Grease from a robot joint's gear must not reach the motor beside it. A bought shaft seal, 25 × 32 × 4 mm, runs on the 25 mm motor shaft; design what holds it in the housing.

Datum: the housing face that the gear is screwed to.
- Toward the motor, the housing has a recess 50.6 mm in diameter and 1.5 mm deep, with a shoulder behind it that leaves 47.6 mm open. Windings and a shaft collar begin 2 mm from the datum.
- Toward the gear, the seal takes the first 4 mm. It lies inside a thin steel cup with a 35.2 mm bore, whose diaphragm ends at the datum and flexes as it runs.

There is no room for screws. The holder is never removed. 150 a year.

Space decides everything here: 2 mm on the motor's side, and a flexing cup on the other. So the holder is a thin disc with a short sleeve that reaches into the cup.

The sleeve has a 32 mm bore for the seal and a 1 mm wall. At 34 mm outside it clears the cup by 0.6 mm all round. A 28 mm opening leaves a shoulder 2 mm high for the seal, and 1.5 mm round the shaft.

The disc is 50.54 mm across, which leaves 0.03 mm for adhesive in the recess, and it seats on the housing's shoulder. It ends 1.5 mm from the datum, 0.5 mm short of the windings. Its gear side is set back 0.3 mm, so the diaphragm can flex without touching.

The seal's load is small, so aluminium 6061-T6 does. The holder is turned from thick tube and parted off.

The part in FreeCAD (millimetres):

```python
"""Small seal holder. The housing face that the gear is screwed to lies at z = -21.5, and z points toward the motor."""

import FreeCAD as App
import Part
from FreeCAD import Vector

LEAD_IN = 0.5
BOND = 0.03


class JointSize:
    """One size of joint. z runs from the output to the lid, the side port looks along x"""

    def __init__(self, mouth, gear_len, stator_r, stator_rim, seal, holder_wall):
        self.seal = seal
        self.holder_wall = holder_wall
        self.out = mouth - 0.5  # the gear's output face
        self.seat = self.out + gear_len  # the gear's seat in the housing
        self.holder_r = stator_r - stator_rim + 1.5


SMALL = JointSize(
    mouth=-44.5, gear_len=23.5,
    stator_r=25, stator_rim=1.2, seal=(25, 32, 4), holder_wall=1)
HOLDER_T = 1.5


def half_section(points):
    """The face of a turned piece, from (radius, z)."""
    corners = [Vector(r, 0, z) for r, z in points]
    return Part.Face(Part.makePolygon(corners + corners[:1]))


def seal_holder_profile(j):
    rim, seat, top, low = j.holder_r - BOND, j.seal[1] / 2, j.seat + HOLDER_T, j.seat - j.seal[2] - LEAD_IN
    hub, bore = seat + j.holder_wall, j.seal[0] / 2 + 1.5
    return [(seat + 0.3, low), (hub, low), (hub, j.seat + 0.3), (rim, j.seat + 0.3), (rim, top - 0.3), (rim - 0.3, top), (bore, top), (bore, j.seat), (seat, j.seat), (seat, low + LEAD_IN)]


profile = seal_holder_profile(SMALL)

result = half_section(profile).revolve(Vector(0, 0, 0), Vector(0, 0, 1), 360)
Part.show(result)
```
